- Drop-down floor of a pool robot's debris basket, with the water inlet in it. 40,000 a year.
- Datum: basket centre, z = 0 on the frame's lower face.
- Frame: opening 103.8 x 169.8 mm (x by y). Hinge lugs at y = ±76 to ±79.5 for 3 mm pins at x = 55.2, z = -4.5. Opposite, a 2 mm wall has its outer face at x = -59.1 and a ledge 20 mm wide at z = 24.
- Chassis: inlet collar 34 x 144 mm at z = -25, tapering 0.6° a side to z = 11. Rests at x = ±44, y = ±87 to ±92, z = -2.3. Two springs, 10 mm across, bear on the underside at x = 0, y = ±82.
- Inlet valve: a rubber flap over the inlet, plugs at x = 13, y = -56, 0 and 56, face at z = 18.
- Opens 90° by hand. Holds about 30 N of debris and water when lifted; blinded cloths add 0.09 bar of suction below.

It needs a hinge, a springy catch and a close fit round the collar in one piece. Moulded PP suits all three.

A chimney slides over the collar with 0.2 mm clear a side and the same taper, so it guides the basket down. That gap is wider than a fine mesh, so a little dirt passes it. Its roof carries the valve over a 22.5 x 134 mm opening.

The catch is a 2.4 mm tongue outside the frame. Its barb covers 2.0 mm of the ledge. Bending it clear over 24 mm strains it 1.5 x 2.4 x 2.0 / 24² = 1.2%, which PP survives for years of use. Two ribs stiffen its root.

With blinded cloths, 0.09 bar on the 127 cm² round the inlet pushes down with 114 N. The plate is only 2.1 mm thick, so eight short ribs below, four on each side of the inlet, and the chimney's walls stiffen it between the chassis rests. A lip inside the frame keeps debris off the joint.

The part in build123d (millimetres):

```python
"""Basket bottom. x and y start at the basket's centre; the frame's lower face, z = 0 in the brief, is at z = 34 here."""

import math
from build123d import *

CUT = Mode.SUBTRACT
DRAFT = 0.6


def tan(angle):
    return math.tan(math.radians(angle))


FLOOR = 10
INLET_HALF = (17, 72)
INLET_PLAY = 0.2
PLUG_HOLE = 4.6  # for the pull-through plugs of rubber pieces
BASKET_FROM = 34
DOOR_PIN = 3
TIGHT = -0.06
DOOR_UNDER = 31.7
CATCH_X = -59.5
CATCH_Z = 58
CATCH_BARB = 2.4
DOOR_HINGE = (55.2, 29.5)
DOOR_LUG_Y = 76
VALVE_Z = 52
VALVE_X = INLET_HALF[0] - 4
VALVE_PLUGS = (-56, 0, 56)


def spot(axis, u, v, w):
    """The point at w along the axis; u and v are the two other coordinates, in the order x, y, z."""
    return Vector(*{"x": (w, u, v), "y": (u, w, v), "z": (u, v, w)}[axis])


def rect(u0, u1, v0, v1, radius=0):
    return [(u0, v0, radius), (u1, v0, radius), (u1, v1, radius), (u0, v1, radius)]


def centred(half_u, half_v, radius=0, at=(0, 0)):
    return rect(at[0] - half_u, at[0] + half_u, at[1] - half_v, at[1] + half_v, radius)


def outline(axis, corners, w, inset=0.0):
    """A closed wire through corners (u, v, radius), drawn in by inset."""
    points = [Vector(*corner[:2]) for corner in corners]
    hand = math.copysign(1, sum(a.cross(b).Z for a, b in zip(points, points[1:] + points[:1])))
    marks = []
    for i, corner in enumerate(corners):
        come, go = (points[i] - points[i - 1]).normalized(), (points[(i + 1) % len(points)] - points[i]).normalized()
        tip = points[i] + Vector(-come.Y - go.Y, come.X + go.X) * (hand * inset / (1 + come.dot(go)))
        bend = math.atan2(come.cross(go).Z, come.dot(go))
        if len(corner) > 2 and corner[2]:
            radius = max(corner[2] - inset * hand * math.copysign(1, bend), 0.3)
            reach, bulge = radius * math.tan(abs(bend) / 2), radius / math.cos(bend / 2) - radius
            marks.append([tip - come * reach, tip + (go - come).normalized() * bulge, tip + go * reach])
        else:
            marks.append([tip])
    marks = [[spot(axis, p.X, p.Y, w) for p in mark] for mark in marks]
    edges = []
    for mark, following in zip(marks, marks[1:] + marks[:1]):
        if len(mark) > 1:
            edges.append(Edge.make_three_point_arc(*mark))
        edges.append(Edge.make_line(mark[-1], following[0]))
    return Wire(edges)


def ruled(wires):
    """A loft with straight sides, whose flat sides are true planes."""
    faces = []
    for face in Solid.make_loft(wires, ruled=True).faces():
        corners = [Vector(v) for v in face.vertices()]
        straight = face.geom_type == GeomType.BSPLINE and all(abs(e.length - (e @ 1 - e @ 0).length) < 1e-7 for e in face.edges())
        if straight and abs((corners[1] - corners[0]).cross(corners[2] - corners[0]).normalized().dot(corners[-1] - corners[0])) < 1e-7:
            face = Face(Wire([Edge.make_line(e @ 0, e @ 1) for e in face.edges()]))
        faces.append(face)
    return Solid(Shell(faces))


def prism(axis, corners, start, end, draft=DRAFT, inset=0.0):
    """An outline extruded from start to end; it narrows by the draft, or widens if that is negative."""
    first = outline(axis, corners, start, inset)
    if not draft:
        return Solid.extrude(Face(first), spot(axis, 0, 0, end - start))
    return ruled([first, outline(axis, corners, end, inset + abs(end - start) * tan(draft))])


def block(x0, x1, y0, y1, z0, z1):
    return prism("z", rect(x0, x1, y0, y1), z0, z1, 0)


def post(axis, at, diameter, start, end, draft=DRAFT):
    """A boss or cored hole that has its diameter at start and narrows toward end."""
    plane, length = Plane(spot(axis, *at, start), z_dir=spot(axis, 0, 0, end - start)), abs(end - start)
    if not draft:
        return Solid.make_cylinder(diameter / 2, length, plane)
    return Solid.make_cone(diameter / 2, diameter / 2 - length * tan(draft), length, plane)


def pair(*shapes):
    """Features of the right side, with their mirror images."""
    return [*shapes, *(shape.mirror(Plane.XZ) for shape in shapes)]


def door_pin_holes(fit):
    return pair(post("y", DOOR_HINGE, DOOR_PIN + fit, DOOR_LUG_Y - 10, 115, 0))


def chimney(grow):
    """It slides over the inlet collar, with the same draft."""
    return prism("z", centred(*INLET_HALF, 5), DOOR_UNDER, VALVE_Z - 2 + grow, DRAFT, (DOOR_UNDER - FLOOR + 1) * tan(DRAFT) - INLET_PLAY - grow)


def catch_window():
    """The core reaches through it to the barb; its three free sides lean."""
    low, high = DOOR_UNDER - 1, CATCH_Z + 0.1
    return ruled([outline("z", rect(CATCH_X + front, CATCH_X + back, -half, half), z) for front, back, half, z in ((-0.1, 4.6, 4.8, low), (0.16, 2.8, 3.1, high))])


(hx, hz), top, barb = DOOR_HINGE, BASKET_FROM - 0.2, CATCH_Z + 0.1
heel = BASKET_FROM - hz
with BuildPart() as part:
    add(prism("z", rect(-58.6, hx + 1.3, -91.6, 91.6, 9), DOOR_UNDER, top, 0))
    add(prism("z", centred(51.55, 84.55, 2.8), top, top + 5, 2) - prism("z", centred(49.7, 82.7, 1), top, top + 5, -DRAFT))  # a lip inside the frame
    add(pair(*(prism("z", rect(-50, 50, y - 0.75, y + 0.75), DOOR_UNDER, hz - 3) for y in (20, 58))))
    add(pair(prism("z", rect(CATCH_X - 2.4, -INLET_HALF[0] - 5, 5.4, 7.2), DOOR_UNDER, hz - 3)))  # ribs that stiffen the root of the catch
    add([block(CATCH_X - 2.4, -57, -9, 9, DOOR_UNDER, top), chimney(2), prism("z", rect(CATCH_X - 2.4, CATCH_X, -9, 9), top, barb + 9, 0.55)])
    taper = prism("z", centred(9, 4.75, at=(CATCH_X, 0)), DOOR_UNDER - 1, barb + 7, 3.6)
    add(prism("y", [(CATCH_X - 0.8, top), (CATCH_X + CATCH_BARB, top), (CATCH_X + CATCH_BARB, barb + 0.9), (CATCH_X - 0.8, barb + 6)], -5, 5, 0) & taper)
    add(pair(prism("y", [(hx - 3.1, top), (hx - 3.1, hz - 3, 2.5), (hx + heel, hz - 3), (hx + heel, hz - 1), (hx + 3.2, hz + 2.6), (hx + 1.3, top)], DOOR_LUG_Y - 9.3, DOOR_LUG_Y - 0.3, 0)))
    add([chimney(0), prism("z", centred(INLET_HALF[0] + 0.6, 70), DOOR_UNDER, 25, -35), catch_window(), *door_pin_holes(TIGHT), *pair(block(hx - 3.5, 70, DOOR_LUG_Y - 0.3, DOOR_LUG_Y + 3.8, 20, 40))], mode=CUT)
    add([prism("z", rect(2 - INLET_HALF[0], VALVE_X - 5.5, -67, 67, 3), VALVE_Z - 3, VALVE_Z + 1, 0), *(post("z", (VALVE_X, y), PLUG_HOLE, VALVE_Z - 3, VALVE_Z + 1, 0) for y in VALVE_PLUGS)], mode=CUT)

result = part.part
```
